- Upper rear panel of a CO2 incubator. It holds the mains, gas and alarm connections.
- Datum: x from the middle (right as seen from the front), y back from the front face, z up from the bench.
- Side panels: rear folds on the plane y 625, outward from x ±363, screws at x ±373, z 785 and 875.
- Top cover: underside at z 904. It laps outside this part down to z 886.5, with screws at x ±105 and ±310, z 896.
- Lower rear cover: ends at z 769.5.
- At z 835: C14 inlet, body 27.4 × 31.4 mm, x 342; switch and alarm terminal, 19 × 12.7 mm, x 265 and 170; M10 gas fitting, x −150. Inlet and terminal have catches 1 mm behind their flanges.
- Cord guard: screws at x 306, z 822 and 846.
- All these screws are 4.2 mm tapping screws.
- Inside, a gas filter reaches y 602.5.
- Needs an M4 earth point.
- Load: plugs and hose pushed by hand. 3,000 a year.

The snap-in parts set the thickness: their catches grip a 1 mm wall. So the panel is 1 mm galvanised steel, laser-cut and folded once. It stays unpainted, which gives the earth stud at x 215 bare metal without masking.

The inlet's opening is 27.5 × 31.5 mm, and those for switch and alarm are 19.2 × 12.9 mm, 0.1 to 0.2 mm over the bodies. The gas fitting has a 10.5 mm hole.

The lower edge is folded inward, which stiffens it where plugs are pushed in and closes the seam to the cover below. The fold is 15 mm deep and ends at y 611, 8.5 mm from the gas filter; at 25 mm it would hit it. It is 724 mm long and so passes between the side panels' folds with 1 mm at each end.

The top edge stays flat and slips under the top cover's lap. There, and for the cord guard, the screws bite into 3.2 mm holes. The side screws pass through 4.5 mm holes.

The model, in FreeCAD:

```python
"""Connector panel. x and z are the brief's; y = 0 is the panel's inner face, at y 625 in the brief."""

import math

import FreeCAD as App
import Part
from FreeCAD import Vector

W = 770
H = 905
T = 1
X = W / 2
PILOT = 3.2
CLEAR = 4.5
RAIL_SCREWS = [(x, 896) for x in (-310, -105, 105, 310)]   # for the top cover's lap
PANEL_EARTH = (215, 835)
PANEL_Z, PANEL_FLANGE, INLET, MAINS_SWITCH, ALARM_OUT, GAS_INLET = 770, 15, (342, 835), (265, 835), (170, 835), (-150, 835)
GUARD_SCREWS = [(306, 822), (306, 846)]
PANEL_SCREWS = [(x, z) for x in (-373, 373) for z in (785, 875)]


def slab(w, h, at):
    """Rectangles, extruded through the sheet."""
    return [Part.makeBox(w, 3 * T, h, Vector(x - w / 2, -T, z - h / 2)) for x, z in at]


def holes(d, at, reach=4):
    return [Part.makeCylinder(d / 2, 2 * reach, Vector(x, -reach, z), Vector(0, 1, 0)) for x, z in at]


def rear_sheet(edge, far):
    """A sheet across the back; its edge at the seam is folded in between the sides' flanges."""
    bend = edge + 2 * T
    sheet = Part.makeBox(2 * (X - 2 * T), T, far - bend, Vector(2 * T - X, 0, bend))

    def point(y, z):
        return Vector(23 - X, y, z)

    def arc(r):
        """A quarter bend about (-T, bend), from the sheet down to the flange."""
        c = r * math.sqrt(0.5)
        return Part.Arc(point(r - T, bend), point(c - T, bend - c), point(-T, bend - r)).toShape()

    lip = T - PANEL_FLANGE
    section = Part.Wire([
        arc(2 * T),
        Part.makeLine(point(-T, edge), point(lip, edge)),
        Part.makeLine(point(lip, edge), point(lip, edge + T)),
        Part.makeLine(point(lip, edge + T), point(-T, edge + T)),
        arc(T),
        Part.makeLine(point(0, bend), point(T, bend)),
    ])
    flange = Part.Face(section).extrude(Vector(W - 46, 0, 0))
    return sheet.fuse(flange).removeSplitter()


panel = rear_sheet(PANEL_Z, H - 2 * T)
panel = panel.cut(
    holes(CLEAR, PANEL_SCREWS)
    + holes(PILOT, GUARD_SCREWS + RAIL_SCREWS)
    + holes(10.5, [GAS_INLET])
    + holes(4, [PANEL_EARTH])
    + slab(27.5, 31.5, [INLET])
    + slab(19.2, 12.9, [MAINS_SWITCH, ALARM_OUT])
)

result = panel
Part.show(result)
```
